- Links the friction disc of a holding brake to the motor shaft. The disc must slide along it by a fraction of a millimetre.
- Datum: a 30 mm collar on the shaft; distances run forward from it.
- Shaft seat: 26.04 h6, with a relief groove 1.5 mm wide at the collar.
- Disc: 4 mm thick, from 8.5 to 12.5 mm, with internal teeth of module 1.5 for a 26-tooth hub.
- A fixed plate with a 45 mm bore surrounds the space from 4.7 to 8.5 mm.
- A magnetised steel plate begins at 12.5 mm and creeps toward the disc as the lining wears. The hub must not touch or attract it.
- Torque: 6 N m. The disc is fitted blind over the hub from the front.
- 3,000 a year.

How far forward the hub may reach is the main question. It is 11.5 mm long, seated on the collar, so it stands 3 mm deep in the disc and 1 mm short of the magnetised plate.

Three millimetres of tooth, less the lead-ins, is plenty: 6 N m at a pitch radius of 19.5 mm is 308 N, or 12 N on each of 26 teeth. The tips measure 42 mm and pass the 45 mm plate by 1.5 mm a side.

C45 steel is turned, hobbed, and ground in the bore to 26 H6. It is pressed on, with no key, so the hub can't rock on the shaft as the brake holds against a swinging load. At the loosest fit, 0.014 mm, the pressure is about 25 MPa. With friction of 0.08 over the 9.5 mm that bears, it holds some 20 N m.

A 1.2 mm lead-in on the front ends of the teeth lets the unseen disc find its way on.

The model, in FreeCAD:

```python
"""Brake hub. z = 0 is its front end, with the lead-in; z runs back to the collar, at z = 11.5."""

import math
import FreeCAD as App
import Part
from FreeCAD import Vector

LEAD_IN = 0.5
HUB_BORE = 26
HUB_MODULE = 1.5
HUB_TEETH = 26
HUB_L = 11.5
HUB_TIP_D = HUB_MODULE * (HUB_TEETH + 2)
HUB_LEAD_IN = 1.2


def tan(degrees):
    return math.tan(math.radians(degrees))


def polar(radius, degrees, z=0):
    return Vector(radius * math.cos(math.radians(degrees)), radius * math.sin(math.radians(degrees)), z)


def section(*points):
    """Half section of a round piece, from (diameter, z) points."""
    # drawn in the middle of a tooth gap, so that the seam of the round piece misses the teeth
    corners = [polar(d / 2, 180 / HUB_TEETH, z) for d, z in points]
    return Part.Face(Part.makePolygon(corners + corners[:1]))


def ring_section(bore, outside, z0, z1, edge):
    """Half section of a ring, its four edges broken."""
    return section((bore, z0 + edge), (bore + 2 * edge, z0), (outside - 2 * edge, z0), (outside, z0 + edge),
                   (outside, z1 - edge), (outside - 2 * edge, z1), (bore + 2 * edge, z1), (bore, z1 - edge))


def revolve(face):
    return face.revolve(Vector(0, 0, 0), Vector(0, 0, 1), 360)


def gear_face(module, teeth, shift=0, helix=0, thicker=0, addendum=1, dedendum=1.25):
    """Cross section of an involute gear of 20 degrees, with a tooth on +x."""
    slant = math.cos(math.radians(helix))
    pitch, pressure = module * teeth / slant / 2, math.atan(tan(20) / slant)
    base, tip, root = pitch * math.cos(pressure), pitch + module * (addendum + shift), pitch - module * (dedendum - shift)

    def half_tooth(r):
        roll = math.acos(min(base / r, 1))
        return math.degrees((math.pi / 2 + 2 * shift * tan(20)) / teeth + thicker / pitch / 2 + math.tan(pressure) - pressure - math.tan(roll) + roll)

    radii, edges = (root, (root + tip) / 2, tip), []
    for k in range(teeth):
        mid = k * 360 / teeth
        up, down = [[polar(r, mid + side * half_tooth(r)) for r in radii] for side in (-1, 1)]
        gap = (down[0], polar(root, mid + 180 / teeth), polar(root, mid + 360 / teeth - half_tooth(root)))
        edges += [Part.Arc(*arc).toShape() for arc in (up, (up[2], polar(tip, mid), down[2]), down[::-1], gap)]
    return Part.Face(Part.Wire(edges))


hub = gear_face(HUB_MODULE, HUB_TEETH).extrude(Vector(0, 0, HUB_L))
hub = hub.common(revolve(ring_section(HUB_BORE, HUB_TIP_D + 0.2, 0, HUB_L, LEAD_IN)))
hub = hub.cut(revolve(section((HUB_TIP_D - 2 * HUB_LEAD_IN, 0), (HUB_TIP_D + 2, 0), (HUB_TIP_D + 2, HUB_LEAD_IN + 1))))

result = hub
Part.show(result)
```
